The rotor of a small servo motor needs a piece at each end of its magnet core that closes the core off and gives metal to remove when the rotor is balanced.

- Shaft seat: 14.04 mm diameter.
- Core: 31 mm diameter; eight magnets around it reach out to 36 mm and end flush with it. They are also glued to this piece.
- The finished rotor is pushed through a stator bore of 37.4 mm.
- At the rear end a fixed bearing hub stands 3.5 mm from the core.
- The piece must not draw off the magnets' field.
- Speed 3,820 rpm, in a closed, dry motor.
- 6,000 a year.

The piece must be non-magnetic, or it would bridge neighbouring poles at the magnets' ends. It should also be dense, so that a shallow drilling corrects a useful amount. Brass does both and turns quickly from bar. A flat-bottomed 3 mm hole 2 mm deep at 15 mm radius removes 0.12 g, or 1.8 g mm; in aluminium it would be a third of that. It is cut with an end mill, as a common drill's point would reach 0.9 mm deeper, through the plate and into the core.

The outside is 35 mm. That covers most of each magnet's end as a gluing face and stays 1.2 mm a side clear of the stator bore. At 2.5 mm thick it leaves 1 mm to the fixed hub. The bore is 14 mm, a press fit of 0.04 mm on the shaft, so nothing else has to hold it. All edges have a 0.3 mm chamfer, which starts the press fit. Both ends are alike, so it cannot be fitted the wrong way round.

CAD program (FreeCAD, mm):

```python
"""Balance plate."""

import FreeCAD as App
import Part
from FreeCAD import Vector

CORE_BORE = 14
BALANCE_D, BALANCE_T = 35, 2.5

outside = BALANCE_D
bore = CORE_BORE
height = BALANCE_T
chamfer = 0.3

plate = Part.makeCylinder(outside / 2, height).cut(Part.makeCylinder(bore / 2, height))
rims = [e for e in plate.Edges if isinstance(e.Curve, Part.Circle)]
result = plate.makeChamfer(chamfer, rims)
Part.show(result)
```
